- Fixes the height of a cart's lifting arm: a sprung pin, 4 mm in diameter, crosses it in one of five equally spaced positions.
- Datum: the pin's axis, with the arm at its highest. The bar moves 27.7 mm forward as the arm goes down.
- Slides in a bronze bore of 8.1 mm that runs from 24 mm behind the pin to 7 mm ahead. A sprung shoe presses it onto the bore's floor, so it lies about 0.05 mm low.
- Front end: an M5 rod with a jam nut, 7.4 mm engaged. It pulls with up to 1,590 N.
- Rear end: an M5 stud, 7.5 mm engaged, pulling 265 N back. A washer on this end carries a 2 mm rubber ring, which must meet the bore's rear face at the end of travel.
- The pin takes the rest, about 1,320 N.
- No rust, no oil. Make 20 a year.

The bore leaves room for an 8 mm bar, and bright stainless 304 comes in that size ready to slide. It is sawn, faced and tapped at both ends, and cross-drilled in a jig.

Five holes over 27.7 mm stand 6.93 mm apart. They are 4.5 mm for the 4 mm pin: the bar lies low in its bore, and the pin must still drop in. The weakest section, beside a hole, keeps about 16 mm², so 1,590 N gives roughly 97 MPa. The M5 rod itself sees 112 MPa, so a thicker bar would gain nothing.

The rear end lies at 24 + 27.7 + 2 = 53.7 mm behind the pin, which lets the rubber ring touch just as travel ends. The front end lies 17 mm ahead, so that the core of its 9 mm thread stops over 3 mm short of the first hole. Total length is 70.7 mm. Chamfers of 0.5 mm ease it into the bore.

CAD program (CadQuery, mm):

```python
"""Index bar. Slides in the trunnion. Jam nuts on the rod keep its holes in line with the lock's pin."""

import math
import cadquery as cq

PITCH = {3: 0.5, 4: 0.7, 5: 0.8, 6: 1.0, 8: 1.25, 10: 1.5}  # ISO 261 coarse
ARM_PIVOT = (64, 525.5)
ARM_DROP = 35
STAY_D = 5
EYE_AT = (127, 602)
TRUNNION_AT = (20, 567)
TRUNNION_X = (-21, 7)
TRUNNION_SPIGOT = 3
STAY_REACH = math.dist(EYE_AT, TRUNNION_AT)
ARM_REACH = math.dist(EYE_AT, ARM_PIVOT)
LOWERED_ANGLE = math.atan2(EYE_AT[1] - ARM_PIVOT[1], EYE_AT[0] - ARM_PIVOT[0]) - math.radians(ARM_DROP)
LOWERED_EYE = (
    ARM_PIVOT[0] + ARM_REACH * math.cos(LOWERED_ANGLE),
    ARM_PIVOT[1] + ARM_REACH * math.sin(LOWERED_ANGLE),
)
STAY_STROKE = math.dist(LOWERED_EYE, TRUNNION_AT) - STAY_REACH
INDEX_D = 8
INDEX_HOLES = 5
INDEX_THREAD = 9
INDEX_EDGE = 0.5
BUFFER_T = 2
INDEX_HOLE_D = 4.5  # the lock's pin drops in freely while the shoe holds the bar on the floor of its bore
INDEX_X = (TRUNNION_X[0] - TRUNNION_SPIGOT - STAY_STROKE - BUFFER_T, 17)
SIDES = (-1, 1)  # near, far


def core_depth(d, depth):
    """How deep a blind thread's core hole goes: its tap needs room under the tip."""
    return depth + 3 * PITCH[d]


part = (
    cq.Workplane("YZ", origin=(INDEX_X[0], 0, 0))
    .circle(INDEX_D / 2)
    .extrude(INDEX_X[1] - INDEX_X[0])
    .edges("%CIRCLE")
    .chamfer(INDEX_EDGE)
)

for x, s in zip(INDEX_X, SIDES):
    end = cq.Workplane("YZ", origin=(x, 0, 0))
    thread = end.circle(STAY_D / 2).extrude(-s * INDEX_THREAD)
    core = end.circle((STAY_D - PITCH[STAY_D]) / 2).extrude(-s * core_depth(STAY_D, INDEX_THREAD))
    part = part.cut(thread).cut(core)

pin_holes = (
    cq.Workplane("XZ")
    .pushPoints([(-k * STAY_STROKE / (INDEX_HOLES - 1), 0) for k in range(INDEX_HOLES)])
    .circle(INDEX_HOLE_D / 2)
    .extrude(INDEX_D, both=True)
)

result = part.cut(pin_holes)
```
